The rover's hub is printed nylon, and it softens and grows in desert heat. Give its two bearings a seat that stays true. Twenty a year.

Take z 0 at the inboard face of the inboard bearing, outboard positive.

- Bearings: two 6001, 28 mm outside, 8 wide, filling z 0 to 31. Both outer rings are held tight. They go in from outboard, and a spacer on the shaft sets the second one's depth.
- Hub: bore 32 H7 from z −3 to 31. At z 31 it has six M3 inserts on a 42 mm circle; a cover's pillars press down round the same screws.
- Felt wiper: 16 to 28 mm across, fixed to the frame, to be touched lightly at z −1.5.

The hub turns at up to 300 rpm, is pushed outboard with up to 85 N, and sees 36 N across the axis in a drop. It must not creep round in the nylon at 50 °C.

Aluminium conducts heat, holds its size better than nylon and turns quickly, so 6061 bar it is. The outside and flange are turned first. Then both bearing seats are bored in one chucking, which puts them on one line.

The seat is 27.975 mm, a press fit helped by retaining compound when the sun warms it. Outside it measures 32.08, so it is 0.08 tight in the hub and leaves a wall of 2 mm.

A press fit in warm nylon can relax. So a flange, 49 mm across and 2.5 thick, lands on the hub at z 31 and takes the six screws, which stop any creep.

At the inboard end a lip 1.5 mm thick closes the bore to 24 mm. The hub's outboard push goes through it into the first outer ring. Its end face, at z −1.5, is also the running face for the felt.

The model, in FreeCAD:

```python
"""Bearing sleeve. Both outer rings are pressed into it; its flange is screwed to the hub, so that it can't creep round in warm nylon. The brief's z 0 is z 18 here; outboard is positive in both."""

import math

import FreeCAD as App
import Part
from FreeCAD import Vector

YOKE_WEB = 14
FELT_SEAT = 2.5
BEARING_D = 28
BEARING_W = 8
BEARING_SEAT = BEARING_D - 0.025  # N6 in aluminium, with retaining compound for when the sun warms it
BEARING_Z = 18
SPACER_L = 15
SHOULDER_D = 24
STACK_END = BEARING_Z + 2 * BEARING_W + SPACER_L
SLEEVE_D, SLEEVE_TIGHT, FLANGE_D, FLANGE_T = 32, 0.08, 49, 2.5
RING_CIRCLE = 42
RING_SCREWS = 6
CLEAR = {2.2: 2.4, 2.5: 2.7, 3: 3.4, 4: 4.5, 8: 8.4}


def circle_of(diameter, count, start=0):
    angles = [math.radians(start + k * 360 / count) for k in range(count)]
    return [Vector(diameter / 2 * math.cos(a), diameter / 2 * math.sin(a), 0) for a in angles]


RING_HOLES = circle_of(RING_CIRCLE, RING_SCREWS)

lip, seat, outside, flange = (d / 2 for d in (SHOULDER_D, BEARING_SEAT, SLEEVE_D + SLEEVE_TIGHT, FLANGE_D))
foot, top = YOKE_WEB + FELT_SEAT, STACK_END + FLANGE_T
profile = [(lip, foot), (outside - 0.5, foot), (outside, foot + 0.5), (outside, STACK_END), (flange, STACK_END), (flange, top),
           (seat + 0.5, top), (seat, top - 0.5), (seat, BEARING_Z), (lip, BEARING_Z), (lip, foot)]
sleeve = Part.Face(Part.makePolygon([Vector(r, 0, z) for r, z in profile]))
sleeve = sleeve.revolve(Vector(0, 0, 0), Vector(0, 0, 1), 360)
sleeve = sleeve.cut([Part.makeCylinder(CLEAR[3] / 2, FLANGE_T + 2, p + Vector(0, 0, STACK_END - 1)) for p in RING_HOLES])

result = sleeve
Part.show(result)
```
